The way to a container's roof is a ladder sunk into its switch room door. This part closes the door behind the rungs and holds them.

- **Door leaf:** 3 mm mild steel, with an opening of 290.8 x 1,500 mm.
- **Rungs:** five steel tubes, 20 mm square and 290 mm long, at 295 mm pitch about the opening's middle. Their fronts are flush with the leaf's front. They are sawn, and their lengths scatter by some tenths of a millimetre.
- **Toes:** at least 70 mm of room behind the rungs.
- **Load:** a climber of 100 kg on any rung, 981 N.
- **Weather:** rain must not reach the switchgear behind the door (IP54), nor stand in the recess.
- **Quantity:** 40 a year, too few for a press tool.

A deep tray open to the front does both jobs: its long sides carry the rungs' ends, and its floor shuts out the weather. It is laser cut from 2 mm S235 and folded, since 40 a year would never pay for a drawing die. The flanges lap at the corners and are welded tight from end to end, so no rain gets through to the switchgear.

Inside it measures 290 x 1,500 mm. The width is the rungs' length. The long sides are free at the front until the leaf is on, so they can be clamped against rungs that are a little long or short, and welded without a gap.

The floor lies 95 mm behind the leaf's front, which leaves 75 mm for toes behind the rungs. The lower wall is level with the edge of the leaf's opening, so there is no rim to hold water back. The recess is painted after welding.

CAD program (build123d, mm):

```python
"""Ladder recess."""

import math
from collections import defaultdict
from build123d import *

SHEET = 2
PLATE = 3
ROOT_GAP = 0.2  # of a welded corner seam
LADDER_W, LADDER_H, LADDER_D = 290, 1500, 95
CUT = Mode.SUBTRACT
MIDDLE = [(0, 0)]


def pair(x, y):
    return [(-x, y), (x, y)]


def block(w, h, z0, z1, at=MIDDLE, mode=Mode.ADD, r=0):
    """Rectangular pads or pockets from z0 up to z1."""
    with BuildSketch(Plane.XY.offset(z0)) as outline:
        with Locations(*at):
            RectangleRounded(w, h, r) if r else Rectangle(w, h)
    extrude(outline.sketch, z1 - z0, dir=(0, 0, 1), mode=mode)


def fold(line, t, plane, length, inside=None):
    """A sheet t thick, folded along its middle line and centred on the plane; the inside radius is t unless given."""
    points, r = [Vector(p) for p in line], inside or t
    ways = [(b - a).normalized() for a, b in zip(points, points[1:])]
    left, right, bends = [], [], defaultdict(list)
    for p, before, after in zip(points, ways[:1] + ways, ways + ways[-1:]):
        mitre = Vector(0, 0, 1).cross(before + after) * (t / 2 / (1 + before.dot(after)))
        left.append(p + mitre)
        right.append(p - mitre)
        if abs(turn := before.cross(after).Z) > 1e-6:
            bends[r if turn > 0 else r + t].append(p + mitre)
            bends[r + t if turn > 0 else r].append(p - mitre)
    with BuildSketch(plane.offset(-length / 2)) as profile:
        Polygon(*right, *left[::-1], align=None)
        for radius, spots in bends.items():
            fillet([v for v in profile.vertices() if any((Vector(v) - s).length < 1e-4 for s in spots)], radius)
    extrude(profile.sketch, length, dir=plane.z_dir)


def mitre(t):
    """How far the bend of a closed corner reaches on past the flat, at each of its angles."""
    return [(angle, (t - ROOT_GAP) * math.sin(math.radians(angle))) for angle in (0, 20, 45, 70, 90)]


def tub(w, h, base, rim, t):
    """A pan of the weather skin. Its bends are mitred and its flanges lap, so that each corner shuts on a seam, which is welded tight from end to end and dressed."""
    r, floor = 2 * t, Pos(0, 0, base) * Rot(180 * (rim < base), 0, 0)
    block(w - 2 * r, h - 2 * r, *sorted((base, base + math.copysign(t, rim - base))))
    for turn, half, out, lap in ((0, w / 2 - r, h / 2 - r, r), (90, h / 2 - r, w / 2 - r, t - ROOT_GAP)):
        with BuildPart(mode=Mode.PRIVATE) as flange:
            fold([(-t, t / 2 - r), (r - t / 2, t / 2 - r), (r - t / 2, abs(rim - base) - r)], t, Plane.YZ, 2 * (half + lap))
            block(2 * r, 2 * r, -r, 0, pair(half + r, -r), CUT)
            for s in (-1, 1):
                for angle, reach in mitre(t):
                    with BuildSketch(Plane.XY.rotated((angle - 90, 0, 0))):
                        with Locations((s * (half + reach + r), r)):
                            Rectangle(2 * r, 3 * t)
                loft(ruled=True, mode=CUT)
        with Locations(*[floor * Rot(0, 0, turn + side) * Pos(0, out, r) for side in (0, 180)]):
            add(flange.part)


with BuildPart() as p:
    tub(LADDER_W + 2 * SHEET, LADDER_H + 2 * SHEET, -LADDER_D - SHEET, -PLATE, SHEET)

result = p.part
```
